The outer face of an elbow hinge carries two finger-set stops. It needs a cover that guides them and shows their settings.

Datum: elbow axis and the hinge plate's outer face; x along the plate's nose, which points toward the hand, 13 degrees below the forearm; angles from x, anticlockwise seen from outside.

- Plate: 30.5 mm radius, with a nose 36 mm wide reaching x = 66.
- Hub on the axis: 24 mm diameter, fixed to the plate.
- Two stop carriers, 11.4 mm wide, reach 29.8 mm radius and travel from 0 to 85 and from 181 to 256 degrees. Springs push them outward with up to 3 N.
- Their finger tabs, 8 mm wide, pass outward 2.7 mm above the plate. They reach 38 mm radius, or 41 mm when pulled.
- Settings to mark: every 15 degrees, 10 to 85 and 181 to 256.
- Two M4 screws at (51, ±10) pass through metal sleeves 6.1 mm across and 4 mm high, with 8.5 x 0.8 mm flanges on top.
- A casing hangs 6 mm above the plate, out to 32 mm radius.

Yearly need: five.

Loads are a few newtons, but the shape has windows, steps and fine marks. Powder-printed PA12 makes it in one piece without tooling, and slides well enough against the carriers at so little force.

Over the dial the cover is 2.5 mm thick, which leaves 0.2 mm under the tabs. Two windows open the carriers' whole sweep. Outside them a rim from 30 to 33 mm radius remains, and the springs press the carriers against it. Twelve ticks, 0.5 mm deep, mark the settings on this rim. The centre hole clears the hub by 0.5 mm.

The ticks alone don't show a setting: each tab hides the tick it stands at, and the casing covers all but the outer 1 mm of the rim. So each tick has its elbow angle beside it, in figures 2.4 mm high. Ten of the angles stand 0.5 mm proud of the cover's outer edge, where they are read from the side, under the tab. Engraved in that 2.5 mm edge, even 2 mm figures would leave only 0.25 mm of wall above and below. The two angles nearest the nose, 105 and 120 degrees, are on top between the tab's end and the nose's step. They are engraved, 0.5 mm deep, because a pulled tab passes 0.2 mm above the cover there. All strokes are 0.5 mm wide, about the finest relief that the process prints.

The nose is thicker, 4 mm, to match the sleeves. The step up to it lies at 41.5 mm radius, 0.5 mm beyond a pulled tab. The sleeves' flanges sit in recesses and hold the cover down, while the screws clamp metal to metal, so creep in the nylon can't loosen them. The 6 mm sleeve holes are drilled to size after printing, for a press fit.

The nose also has two dimples and a shallow slot with a raised pad. The slot starts at x = 42.5, which leaves 1 mm of wall to the step; from x = 42 it would leave only 0.5 mm, too thin to print soundly. The nose's outer top edge is rounded by 1.2 mm.

CAD program (build123d, mm):

```python
"""Hinge cover."""

import math
from build123d import *

KINK = 13  # the hinge's nose points below the forearm
SLEEVE_D = 6
SLEEVE_L = 4
SLEEVE_FLANGE_D = 8.5
SLEEVE_FLANGE_T = 0.8
HUB_FLANGE_D = 24
DIAL_R, NOSE_L, NOSE_W, NOSE_CORNER, NOSE_BULGE = 30.5, 66, 36, 9, 3
NOSE_SCREWS = [(51, -10), (51, 10)]
NOSE_DIMPLES = [(59.5, 12.5), (64, -4.5)]
HINGE_COVER_R, HINGE_COVER_T, NOSE_PAD_T, NOSE_PAD_FROM = 33, 2.5, 1.5, 41.5
LOBE_ANGLE = 63
INDEX_STEP = 15
FLEXION_STOPS, EXTENSION_STOPS, FLEXION_END = range(45, 121, INDEX_STEP), range(0, 76, INDEX_STEP), 130
STOP_TAB_W = 8
CARRIER_R = 29.8
CARRIER_CHEEK = 1.5
CARRIER_PLAY = 0.2
CARRIER_W = STOP_TAB_W + 2 * (CARRIER_PLAY + CARRIER_CHEEK)
# Each figure's strokes join two of six corners: 0 and 1 at the top, 2 and 3 in the middle, 4 and 5 at the bottom
FIGURE_W, FIGURE_H, FIGURE_STROKE = 1.6, 2.4, 0.5
FIGURE_STROKES = {"0": "01 15 45 04", "1": "15", "2": "01 13 23 24 45", "3": "01 15 45 23", "4": "02 23 15", "5": "01 02 23 35 45",
                  "6": "01 04 45 35 23", "7": "01 15", "9": "01 02 23 15 45"}


def polar(radius, degrees, centre=(0, 0)):
    return (centre[0] + radius * math.cos(math.radians(degrees)), centre[1] + radius * math.sin(math.radians(degrees)))


LOW = (Align.CENTER, Align.CENTER, Align.MIN)
HIGH = (Align.CENTER, Align.CENTER, Align.MAX)


def flexion_index(flexion):
    """Where on the dial a stop keeps the elbow from bending further."""
    return 180 + KINK - flexion - LOBE_ANGLE


def extension_index(flexion):
    return 180 + KINK - flexion + LOBE_ANGLE


INDEX_ANGLES = [flexion_index(f) for f in FLEXION_STOPS] + [extension_index(f) for f in EXTENSION_STOPS]
SETTINGS = sorted(zip(INDEX_ANGLES, [*FLEXION_STOPS, *EXTENSION_STOPS]))  # each tick's place and its elbow angle, from the nose round
TRACKS = [(flexion_index(FLEXION_END), flexion_index(FLEXION_STOPS[0])), (extension_index(EXTENSION_STOPS[-1]), extension_index(EXTENSION_STOPS[0]))]


def at_height(points, z):
    return [(x, y, z) for x, y in points]


def side_angle(radius, length, width):
    """Which way the teardrop's straight side faces."""
    x, y = length - NOSE_BULGE, width / 2
    return math.degrees(math.atan2(y, x) + math.acos(radius / math.hypot(x, y)))


def teardrop(radius, length, width=NOSE_W):
    """The dial with its nose along +x."""
    corner = (length - NOSE_BULGE, width / 2)
    tangent = polar(radius, side_angle(radius, length, width))
    with BuildSketch() as outline:
        with BuildLine():
            ThreePointArc((corner[0], -corner[1]), (length, 0), corner)
            Line(corner, tangent)
            ThreePointArc(tangent, (-radius, 0), (tangent[0], -tangent[1]))
            Line((tangent[0], -tangent[1]), (corner[0], -corner[1]))
        make_face()
        fillet(outline.vertices().group_by(Axis.X)[-1], NOSE_CORNER)
    return outline.sketch


def sleeve_seat():
    """The stepped hole for a sleeve that stands on z = 0."""
    with BuildPart() as seat:
        Cylinder(SLEEVE_D / 2, SLEEVE_L, align=LOW)
        with Locations((0, 0, SLEEVE_L - SLEEVE_FLANGE_T)):
            Cylinder(SLEEVE_FLANGE_D / 2 + 0.2, SLEEVE_L, align=LOW)
    return seat.part


def carrier_windows():
    """What the two carriers sweep. Their springs press them against the rim that is left."""
    with BuildSketch() as windows:
        for first, last in TRACKS:
            Polygon((0, 0), polar(2 * CARRIER_R, first), polar(2 * CARRIER_R, last), align=None)
            with Locations([Rot(0, 0, a) for a in (first, last)]):
                Rectangle(2 * CARRIER_R, CARRIER_W + 1, align=(Align.MIN, Align.CENTER))
        Circle(CARRIER_R + CARRIER_PLAY, mode=Mode.INTERSECT)
    return windows.sketch


def figures(number):
    """A number in straight strokes, upright about the origin."""
    text, across, down = str(number), FIGURE_W - FIGURE_STROKE, (FIGURE_H - FIGURE_STROKE) / 2
    with BuildSketch() as sketch:
        for k, figure in enumerate(text):
            middle = (k - (len(text) - 1) / 2) * (FIGURE_W + FIGURE_STROKE)
            for a, b in [(int(s[0]), int(s[1])) for s in FIGURE_STROKES[figure].split()]:
                with Locations((middle + (a % 2 + b % 2 - 1) * across / 2, (2 - a // 2 - b // 2) * down / 2)):
                    Rectangle(abs(a % 2 - b % 2) * across + FIGURE_STROKE, (b // 2 - a // 2) * down + FIGURE_STROKE)
    return sketch.sketch


def edge_place(angle):
    """Where a tick's line meets the cover's edge, seen from the side: on the round rim, or on the nose's straight side where that stands out further."""
    radius = DIAL_R + 0.5
    side = side_angle(radius, NOSE_L + 0.5, NOSE_W + 1)
    along = radius * math.tan(math.radians(angle - side))
    if angle > side or math.hypot(radius, along) < HINGE_COVER_R:
        side, radius, along = angle, HINGE_COVER_R, 0
    return Rot(0, 0, side) * Pos(radius, along, HINGE_COVER_T / 2) * Rot(0, 0, 90) * Rot(90, 0, 0)


top, seat = HINGE_COVER_T + NOSE_PAD_T, sleeve_seat()
with BuildPart() as cover:
    extrude(teardrop(DIAL_R + 0.5, NOSE_L + 0.5, NOSE_W + 1), top)
    fillet(cover.edges().group_by(Axis.Z)[-1], 1.2)
    Cylinder(HINGE_COVER_R, HINGE_COVER_T, align=LOW)
    with Locations((0, 0, HINGE_COVER_T)):  # the dial lies lower than the nose
        Cylinder(NOSE_PAD_FROM, top, align=LOW, mode=Mode.SUBTRACT)
    Hole(HUB_FLANGE_D / 2 + 0.5)
    with Locations(NOSE_SCREWS):
        add(seat, mode=Mode.SUBTRACT)
    extrude(carrier_windows(), top, mode=Mode.SUBTRACT)
    with BuildSketch(Plane.XY.offset(HINGE_COVER_T)):  # a tick on the rim at each setting
        with Locations([Location(polar(HINGE_COVER_R + 0.5, a), a) for a in INDEX_ANGLES]):
            Rectangle(5, 0.8)
    extrude(amount=-0.5, mode=Mode.SUBTRACT)
    for angle, flexion in SETTINGS[:2]:  # engraved on top, between the tab's end and the nose's step
        extrude(Rot(0, 0, angle) * Pos(NOSE_PAD_FROM - 1.75, 0, HINGE_COVER_T) * Rot(0, 0, -90) * figures(flexion), 0.5, both=True, mode=Mode.SUBTRACT)
    for angle, flexion in SETTINGS[2:]:  # raised on the edge: 0.5 proud, and rooted 0.1 deep
        extrude(edge_place(angle) * Pos(0, 0, 0.2) * figures(flexion), 0.3, both=True)
    with Locations(at_height(NOSE_DIMPLES, top)):
        Cylinder(1.5, 1.5, align=HIGH, mode=Mode.SUBTRACT)
    with BuildSketch(Plane.XY.offset(top)):
        with Locations((NOSE_SCREWS[0][0] + 1.75, 0)):  # leaves 1 mm of wall to the step
            SlotOverall(20.5, 9.5)
    extrude(amount=-1, mode=Mode.SUBTRACT)
    with BuildSketch(Plane.XY.offset(top - 1)):
        with Locations((NOSE_SCREWS[0][0] + 4.5, 0)):
            SlotOverall(12, 7)
    extrude(amount=1.4)

result = cover.part
```
